Six 0.3 mm lines leave the left side of a robot's winch box and run on in flexible sheaths of 1.8 mm, which end in brass ferrules 2.5 mm in diameter and 10 mm long. Design the block that anchors the six ferrules to the box's side wall, an aluminium plate 4.76 mm thick; one a year. The lines rise 13 mm out from the wall, at 37, 41, 45, 80, 84 and 88 mm from its front edge. The uppermost spool rims end 39 mm below the wall's top edge. Each line may pull 12 N, and its sheath pushes back on the block as hard.

All six sheaths together push down with 6 x 12 = 72 N, which is little; the position of the holes matters more. One bar, 78 x 18 x 10 mm, holds them all in line with their spools and clears the rims below by 9 mm.

Each hole is 2.55 mm wide for the upper 5 mm, where the ferrule is bonded, and 1.8 mm below. The ferrule bears on that step, so the bond doesn't carry the push, and only the line goes on. The closest holes are 4 mm apart and keep 1.45 mm of wall.

That wall and the step suit 6061-T6, milled and drilled in a jig. Two M3 x 12 screws come from inside the box and bite 7 mm. Their holes stop short of the line holes.

CAD program (CadQuery, mm):

```python
"""Left sheath holder.

x = 0 is the middle of the box, and z points up. The left wall's outer face lies at x = -126.76, its front edge at y = 76
and its top edge at z = 48. The block is drawn on the right, and mirrored to the left at the end.
"""

import cadquery as cq

BOX_HALF = 122
BOX_T = 4.76
SPOOL_D = 24
SPOOL_GAP = 3
SPOOL_GROOVE = 10
SPOOL_SPOTS = [(y + 4 * row, -5 - 33 * row) for y in (101, 144) for row in range(3)]
HOLDER_Z, HOLDER_W = (18, 28), 18
SHEATH_D = 1.8
FERRULE_D = 2.5
FERRULE_SEAT = 5
SCREW_D, SCREW_LENGTH, PITCH = 3, 12, 0.5
HOLDER_SCREWS = [(y, sum(HOLDER_Z) / 2) for y in (98, 140)]


def tapped(body):
    """Threads to two pitches past the tips and their tap drills."""
    seats = cq.Workplane("YZ", origin=(BOX_HALF, 0, 0)).pushPoints(HOLDER_SCREWS)
    threads = seats.circle(SCREW_D / 2).extrude(SCREW_LENGTH + 2 * PITCH)
    drills = seats.circle((SCREW_D - PITCH) / 2).extrude(SCREW_LENGTH + 4 * PITCH)
    return body.cut(threads).cut(drills)


def make_sheath_holder():
    """The sheaths' ferrules are bonded in its counterbores; only the wires go on to the spools."""
    inner = BOX_HALF + BOX_T
    wire_x = inner + SPOOL_GAP + SPOOL_GROOVE
    holder = (
        cq.Workplane("XY")
        .box(HOLDER_W, 170 - 92, HOLDER_Z[1] - HOLDER_Z[0], centered=False)
        .translate((inner, 92, HOLDER_Z[0]))
        .faces(">Z")
        .workplane(origin=(0, 0, HOLDER_Z[1]))
        .pushPoints([(wire_x, y + SPOOL_D / 2) for y, _ in SPOOL_SPOTS])
        .cboreHole(SHEATH_D, FERRULE_D + 0.05, FERRULE_SEAT)
    )
    return tapped(holder)


result = make_sheath_holder().mirror("YZ")
```
